The loader of a wafer furnace is pulled by a light stainless ladder chain, which lies on its side along a flat aluminium plate. Give the chain something to glide on, so that it neither sags nor scrapes off metal. Wafers pass close by, so there can be no oil.

The drive sprocket's axis is the datum. The idler is 1,251 mm away and moves 5 mm each way to tension the chain. Its drum, 28 mm across, turns 1.5 mm above the plate. The two strands together are 30.5 mm wide, and their lower edges also run 1.5 mm above the plate. The carriage's chain clamp passes at 2.5 mm. The plate ends 20 mm behind the chain's centreline.

Countersunk screws hold the plate to its post. Their heads reach to 72 mm from the datum, and must stay accessible.

The chain weighs 0.13 kg and moves at up to 15 mm/s, at room temperature. Quantity: 20 a year.

With only 0.13 kg × 9.81 = 1.3 N of chain to carry, low friction without oil matters more than strength. PTFE slideway strip gives that. It is bought etched on one side, because glue won't hold on plain PTFE, and is bonded to the plate.

- **Thickness:** 1.5 mm, which just fills the space under the chain. The clamp still passes 1 mm above it.
- **Width:** 40 mm, so one strip serves both strands with almost 5 mm to spare on each side. Its rear edge is flush with the plate's.
- **Length:** 1,150 mm, from 76 to 1,226 mm. It starts 4 mm past the screw heads, so the plate can be unscrewed with the liner in place. It ends about 6 mm short of the idler's drum at the drum's nearest setting.
- **Corners:** 3 mm radius, which are harder to peel up than sharp ones.

The outline is cut flat, with no tooling.

The model, in OpenSCAD:

```openscad
// Chain liner.
// Both strands lie and glide on it.
// The origin is the middle of its underside, on the chain's centreline, 651 mm from the drive sprocket's axis.

$fn = 96;

POST_TOP = 861;
CROSS_HEAD_H = 49;
BEAM_Z = POST_TOP + CROSS_HEAD_H;
BEAM_BASE_T = 10;
CHAIN_W = 9;
CHAIN_Z = 926;
LINER_L = 1150;
LINER_W = 40;
LINER_T = CHAIN_Z - CHAIN_W / 2 - BEAM_Z - BEAM_BASE_T;
LINER_R = 3;

// Rectangle with rounded corners, extruded from start to end.
module pad(length, width, start, end, radius) {
    translate([0, 0, start])
        linear_extrude(end - start)
            offset(r = radius)
                square([length - 2 * radius, width - 2 * radius], center = true);
}

module chain_liner() {
    pad(LINER_L, LINER_W, 0, LINER_T, LINER_R);
}

chain_liner();
```
